- Forms the lower face of an RF electrode and spreads nitrogen over a 100 mm wafer, 51 mm below.
- It closes a plenum in the electrode's underside, 108 mm across and 4 mm deep. Gas enters the plenum through one 3 mm hole, 40 mm off centre.
- The electrode is 128 mm across. Eight M3 threads lie on a 59 mm radius, every 45°.
- An earthed can of 135 mm bore surrounds the electrode and ends level with the plate's lower face.
- Nothing may stand proud of that face, where the plasma burns.
- Heat: up to 250 W from plasma and hot platen, which must leave through the electrode.
- Surroundings: nitrogen plasma at 0.01 to 0.1 mbar.
- Taken off for cleaning or exchange. Ten a year.

Gas comes in at one off-centre point and must leave evenly over the whole wafer, so the holes have to resist the flow much more than the plenum does. I drill 91 holes of 0.8 mm: 91 × 0.50 = 46 mm² in all. The plenum offers π × 50 × 4 = 628 mm² at a 50 mm circle. The holes lie 10 mm apart from ring to ring, out to a 50 mm radius, which is the wafer's edge.

The plate is 6061, drilled and cut from 3 mm sheet. Heat runs outward to the seat on the electrode. With 250 W spread over the plate, its centre is about 250 / (4π × 167 × 0.003) = 40 K hotter than its edge. Stainless steel conducts a tenth as well and would make that about 400 K.

The eight screws are countersunk from below, so their heads lie flush. Each countersink is 1.7 mm deep and leaves 1.3 mm of straight hole. The rim matches the electrode at 128 mm and keeps 3.5 mm from the can.

The part in build123d (millimetres):

```python
"""Shower plate."""

from math import cos, radians, sin
from build123d import *

UP = (0, 0, 1)
DOWN = (0, 0, -1)
RIGHT = (1, 0, 0)
BACK = (0, 1, 0)
CUT = Mode.SUBTRACT
CLEAR = {3: 3.4, 4: 4.5, 5: 5.5, 6: 6.6, 8: 9}
SUNK_HEAD = 2.24
SHOWER_T = 3
ELECTRODE_D = 128


def on(point, way=UP, x=None):
    """A place at that point, with its z along way."""
    return Location(Plane(origin=point, z_dir=way, x_dir=x or (BACK if abs(Vector(way).X) > 0.9 else RIGHT)))


def polar(radius, angle):
    return radius * cos(radians(angle)), radius * sin(radians(angle))


def turn(profile, mode=Mode.ADD, at=Location()):
    """Revolves (radius, z) points about z."""
    with BuildSketch(Plane(at * Plane.XZ.location)) as section:
        with BuildLine():
            Polyline(profile, close=True)
        make_face()
    revolve(section.sketch, Axis.Z.located(at), mode=mode)


def rod(d, start, end, points=((0, 0),), plane=Plane.XY, mode=Mode.ADD):
    with BuildSketch(plane.offset(start)) as section:
        with Locations(*points):
            Circle(d / 2)
    extrude(section.sketch, end - start, mode=mode)


def drill(d, start, end, points=((0, 0),), plane=Plane.XY):
    rod(d, start, end, points, plane, CUT)


def countersink(d, places):
    for place in places:
        turn([(0, 0), (SUNK_HEAD * d / 2, 0), (0, -SUNK_HEAD * d / 2)], CUT, place)


SHOWER_SCREWS = [polar(59, a) for a in range(0, 360, 45)]
SHOWER_HOLE, SHOWER_HOLES = 0.8, [(0, 0)] + [polar(10 * n, 60 * k / n) for n in range(1, 6) for k in range(6 * n)]

with BuildPart() as piece:
    rod(ELECTRODE_D, 0, SHOWER_T)
    drill(CLEAR[3], 0, SHOWER_T, SHOWER_SCREWS)
    countersink(3, [on((x, y, 0), DOWN) for x, y in SHOWER_SCREWS])
    drill(SHOWER_HOLE, 0, SHOWER_T, SHOWER_HOLES)

result = piece.part
```
